- 60,000 a year, for a steering servo's gear train.
- Takes the drive from the motor's pinion at 5:1 and passes it to the next wheel at 49:11.
- Heights are from the gear deck, z = 0; distances from this gear's own axis.
- Turns on a fixed, hardened 1.5 mm pin, between a 3.6 mm pad at z −0.25 and another gear's underside at z 3.2.
- Motor pinion, 9.0 mm away: module 0.3, 10 teeth, 20°, shift +0.4, backlash 0.06; exposed from z −0.5 to 1.0.
- Next wheel, also 9.0 mm away on the same side: module 0.3, 49 teeth, 25°, shift −0.35, backlash 0.05, z 1.2 to 2.8.
- Runs in a well 16 mm across, floor at z −0.5.
- At stall: 17 mN·m. In motion: 2,500 rpm, greased.

This gear turns fast under little load: 17 mN·m on a base radius of 1.5 mm is 11 N. Acetal runs smoothly on a steel pin at that load, and moulding makes wheel and pinion in one piece.

The wheel has 50 teeth and is 0.9 mm thick, which keeps it 0.5 mm below the next wheel. The pinion has eleven teeth, with a 0.61 mm wall between tooth root and bore. It runs up to z 3.15, past the whole face of the next wheel.

The bore is 1.54 mm and 3.35 mm long, right through both gears, with a lead-in below. Both sets of teeth and the bore's pin sit in the same mould half, so they stay concentric.

Three gates feed the wheel's underside evenly. Their stubs lie in dimples 0.15 mm deep, off the face that runs on the pad. The pinion at stall, near 50 MPa by estimate, should be tested warm.

The model, in build123d:

```python
"""First gear."""

import math
from build123d import *

PLAY = 0.05
LEAD_IN = 0.3
STAGE_1 = (0.3, 10, 50, 0.4, -0.4, 20, 0.06)  # the finest module that is hobbed
STAGE_2 = (0.3, 11, 49, 0.35, -0.35, 25, 0.05)  # eleven teeth leave a wall round the bore that fills
PINION_ADDENDUM = 0.9  # in modules: shortened, so that the shifted teeth keep their tip lands
WHEEL_1 = (-0.2, 0.7)
WHEEL_4 = (3.2, 7.5)
GEAR_BORE = 1.54
DIMPLE_D, DIMPLE_DEPTH, GATES = 1.6, 0.15, 3  # the pin gates' stubs lie in dimples, off the running faces
GATE_1_R = 3.0
UP = (0, 0, 1)
ON_BASE = (Align.CENTER, Align.CENTER, Align.MIN)


def toothed(module, teeth, shift, pressure_angle, backlash, addendum, phase, z):
    """An involute spur gear's outline at height z, with a tooth's middle at the angle phase."""
    alpha = math.radians(pressure_angle)
    pitch_r = module * teeth / 2
    base_r, tip_r, root_r = pitch_r * math.cos(alpha), pitch_r + module * (addendum + shift), pitch_r - module * (1.25 - shift)
    foot_r = root_r + module / 3  # where the round root meets the flank
    start_r = max(base_r, foot_r)
    half_at_base = (math.pi / 2 + 2 * shift * math.tan(alpha) - backlash / (2 * module)) / teeth + math.tan(alpha) - alpha

    def half(r):
        roll = math.acos(min(base_r / r, 1))
        return math.degrees(half_at_base - math.tan(roll) + roll)

    def at(r, angle):
        return Vector(r, 0, z).rotate(Axis.Z, angle)

    radii, step, edges = [start_r + (tip_r - start_r) * f for f in (0, 0.1, 0.3, 0.6, 1)], 360 / teeth, []
    for middle in (phase + k * step for k in range(teeth)):
        foot, tip = half(start_r), half(tip_r)
        edges += [Edge.make_spline([at(r, middle + side * half(r)) for r in radii]) for side in (-1, 1)]
        edges.append(Edge.make_three_point_arc(*(at(tip_r, middle + a) for a in (-tip, 0, tip))))
        edges.append(Edge.make_three_point_arc(at(foot_r, middle + foot), at(root_r, middle + step / 2), at(foot_r, middle + step - foot)))
        if foot_r < start_r:
            edges += [Edge.make_line(at(foot_r, middle + a), at(start_r, middle + a)) for a in (-foot, foot)]
    return Face(Wire(edges))


def pinion(stage, z, facing=0):
    """A stage's pinion, with a tooth toward its wheel."""
    module, teeth, _, shift, _, pressure_angle, backlash = stage
    return toothed(module, teeth, shift, pressure_angle, backlash, PINION_ADDENDUM, facing, z)


def wheel(stage, z, facing=180):
    """A stage's wheel, with a gap toward its pinion."""
    module, _, teeth, _, shift, pressure_angle, backlash = stage
    return toothed(module, teeth, shift, pressure_angle, backlash, 1, facing + 180 / teeth, z)


def round_seat(d, depth, lead_in=LEAD_IN):
    """A plain bore that bears all round, open below at z = 0."""
    with BuildPart() as seat:
        Cylinder(d / 2, depth, align=ON_BASE)
        Cone(d / 2 + lead_in, d / 2, lead_in, align=ON_BASE)
    return seat.part


def gate_dimples(radius, z):
    """A ring of dimples in the face at height z."""
    with BuildPart() as dimples:
        with Locations((0, 0, z)), PolarLocations(radius, GATES):
            Cylinder(DIMPLE_D / 2, 2 * DIMPLE_DEPTH)
    return dimples.part


bottom, top = WHEEL_1[0], WHEEL_4[0] - PLAY
with BuildPart() as gear:
    extrude(wheel(STAGE_1, bottom), WHEEL_1[1] - bottom, dir=UP)
    extrude(pinion(STAGE_2, WHEEL_1[1], facing=180), top - WHEEL_1[1], dir=UP)
    add(gate_dimples(GATE_1_R, bottom), mode=Mode.SUBTRACT)
    with Locations((0, 0, bottom)):
        add(round_seat(GEAR_BORE, top - bottom), mode=Mode.SUBTRACT)

result = gear.part
```
